Fixed under a valve's lever, this part holds the lever in 13 positions 7.5° apart, ends its travel at 0 and 90°, and shows the setting; it must bear 50 N·m, outdoors, on a valve whose body reaches 130 °C. Heights count from its underside: the lever's 80 mm dome starts at 12.5, its 24.5 mm hub turns in the middle, its four teeth, 2.85 mm wide at the root, 12° flanks, 7.5° apart, point outward from radius 33.7 to 36.3, reach down to 6, slanting up from radius 34.3 to 8.5 at their tips, and swing inward to release, and opposite them a 47° lug at radius 28.2 to 33.5 reaches down to 5.6. Two 10 mm steel sleeves on a 42 mm circle at 45° and 225° end at height 3 under 12 mm screw heads, and the support below has two slots at 135° and 315°, 3.8 mm deep and 41° long at radius 25.5 to 30.5. Output is 20,000 a year.

Notches, stops and scale all face up or out, so one injection moulding in PA6-GF30 makes them without slides. The part is a bowl that widens to the dome's 80 mm.

Four teeth engage at once, so 13 positions need 16 notches. They have 0.16 mm play on each flank, and their crests stand at radius 33.9, clear of the teeth when these swing in.

Each end stop takes 50 N·m / 31 mm = 1.6 kN on about 5.3 x 6.4 mm, or 48 MPa. A web across its struck end ties it to floor and wall. From torque and side push, a sleeve presses on the 3 mm floor with at most 50 000 / 42 + 1 600 / 2 = 2.0 kN, or 66 MPa. The sleeves stand on the valve's body and bring its heat: near 130 °C PA6-GF30 keeps only about 70 MPa, so the floor has hardly any margin there and must be tested hot at 50 N·m.

Two keys locate the plate in the support. A low collar round the hub turns rain to two 4 mm drains. Thirteen ticks run down the outside, deeper and longer at the ends and the middle.

CAD program (build123d, mm):

```python
"""Notch plate. Its origin lies in the middle of its underside, on the support."""

from math import cos, radians, sin, tan
from build123d import *

FLANGE_CIRCLE = 42
DECK = 3
DRAFT = 1
FINE_DRAFT = 0.6
BARRIER_R = 29.5
PLATE_Z = 151
KEY_ANGLE = 40
KEY_DEEP = 3.5
DOME_R, SEAM_Z, SEAM_GAP = 40, 163.5, 0.5
POSITIONS = 13
TRAVEL = 90
LEG_R, TOOTH_R, TOOTH_W, FLANK, TOOTH_LEAD, TOOTH_PLAY, TEETH = (30.5, 33.7), 36.3, 2.85, 12, 0.4, 0.08, 4
STOP_R, STOP_ANGLE, STOP_WEB_R, STOP_WEB = (29.2, 33.7), 42, 25, 5
LUG_ANGLE = 48
SLEEVE_D = 10
DRAIN_D = 4
LEVER_HUB = 24.5


def slope(angle):
    return tan(radians(angle))


def polar(r, angle):
    return r * cos(radians(angle)), r * sin(radians(angle))


STEP = TRAVEL / (POSITIONS - 1)
FLANGE_HOLES = [polar(FLANGE_CIRCLE / 2, 45 + 90 * k) for k in range(4)]


def turned(*points):
    """A solid of revolution about z, from (r, z) points."""
    with BuildPart() as part:
        with BuildSketch(Plane.XZ):
            Polygon(*points, align=None)
        revolve(axis=Axis.Z)
    return part.part


def peg(d, z0, z1, draft=DRAFT):
    """A round peg or core pin that is d across at z0 and narrows toward z1."""
    return turned((0, z0), (d / 2, z0), (d / 2 - abs(z1 - z0) * slope(draft), z1), (0, z1))


def arc_wall(radii, angle, z0, z1):
    """A piece of ring wall, centred on +x, that has its size at z0 and narrows toward z1."""
    with BuildPart() as part:
        with BuildSketch(Plane.XY.offset(z0)):
            Circle(radii[1])
            Circle(radii[0], mode=Mode.SUBTRACT)
            Polygon((0, 0), polar(99, -angle / 2), (99, 0), polar(99, angle / 2), align=None, mode=Mode.INTERSECT)
        extrude(amount=z1 - z0, taper=FINE_DRAFT)
    return part.part


def keys(radii, play=0):
    """The two keys under the notch plate, with their tops at z = 0."""
    return [Rot(0, 0, angle) * arc_wall(radii, KEY_ANGLE + 3 * play, 0, -KEY_DEEP - play) for angle in (-45, 135)]


def teeth(count, z0, z1, play=0):
    """The lever's teeth, or with play the notches that take them: centred on +x, wider toward the top.
     tips and roots are bevelled, as a lead-in."""
    root, tip = LEG_R[1] + TOOTH_LEAD, TOOTH_R - TOOTH_LEAD
    w0, w1 = (TOOTH_W / 2 - (r - LEG_R[1]) * slope(FLANK) for r in (root, tip))
    side = [(LEG_R[1] - 0.6, w0 + TOOTH_LEAD), (LEG_R[1], w0 + TOOTH_LEAD), (root, w0), (tip, w1), (TOOTH_R, w1 - TOOTH_LEAD)]
    with BuildPart() as part:
        with BuildSketch(Plane.XY.offset(z0)):
            with PolarLocations(3 * play, count, -STEP * (count - 1) / 2, STEP * count):
                Polygon(*[(r, -w - play) for r, w in side], *[(r, w + play) for r, w in side[::-1]], align=None)
        extrude(amount=z1 - z0, taper=-FINE_DRAFT)
    return part.part


top, notches, root = SEAM_Z - SEAM_GAP - PLATE_Z, POSITIONS + TEETH - 1, TOOTH_R + 0.2
with BuildPart() as bowl:
    with BuildSketch(Plane.XZ):
        with BuildLine():
            ThreePointArc((BARRIER_R + 0.5, 0), (DOME_R - 2.4, 5.2), (DOME_R, top))
            Polyline((DOME_R, top), (0, top), (0, 0), (BARRIER_R + 0.5, 0))
        make_face()
    revolve(axis=Axis.Z)
with BuildPart() as plate:
    with Locations(Rot(0, 0, TRAVEL / 2)):  # notches
        add(arc_wall((LEG_R[1] + 0.2, DOME_R - 2), STEP * (notches + 1), DECK, top))
        add(teeth(notches + 2, DECK, top, TOOTH_PLAY), mode=Mode.SUBTRACT)
    for way in (1, -1):  # end stops; a web across the struck end of each ties it to the floor and the bowl's wall
        with Locations(Rot(0, 0, 180 + TRAVEL / 2 + way * (TRAVEL + LUG_ANGLE + STOP_ANGLE - 0.9) / 2)):
            add(arc_wall(STOP_R, STOP_ANGLE, DECK, top))
            add(Rot(0, 0, way * (STOP_WEB - STOP_ANGLE) / 2) * arc_wall((STOP_WEB_R, DOME_R - 2), STOP_WEB, DECK, top))
    add(bowl.part, mode=Mode.INTERSECT)
    add(bowl.part - turned((0, DECK), (BARRIER_R + 0.5, DECK), (root - 2.2, 5.2), (root, 8), (root + 0.3, top), (0, top)))
    add(keys((BARRIER_R - 2.7, BARRIER_R - 0.7)))
    add(peg(LEVER_HUB + 3.6, DECK, DECK + 1.5))  # a collar turns rain from the stem to the drains
    add(peg(LEVER_HUB + 0.4, DECK + 1.5, 0), mode=Mode.SUBTRACT)
    for d, places in ((SLEEVE_D + 0.15, FLANGE_HOLES[::2]), (DRAIN_D, FLANGE_HOLES[1::2])):
        with Locations(*places):
            add(peg(d, DECK, 0, FINE_DRAFT), mode=Mode.SUBTRACT)
    for k in range(POSITIONS):  # ticks: the deeper, the further they run down the bowl
        deep = 1.1 if k % 6 == 0 else 0.7 if k % 2 == 0 else 0.4
        with PolarLocations(DOME_R - deep, 1, start_angle=180 + k * STEP):
            Box(3, 0.8, 3 * top, align=(Align.MIN, Align.CENTER, Align.CENTER), mode=Mode.SUBTRACT)

result = plate.part
```
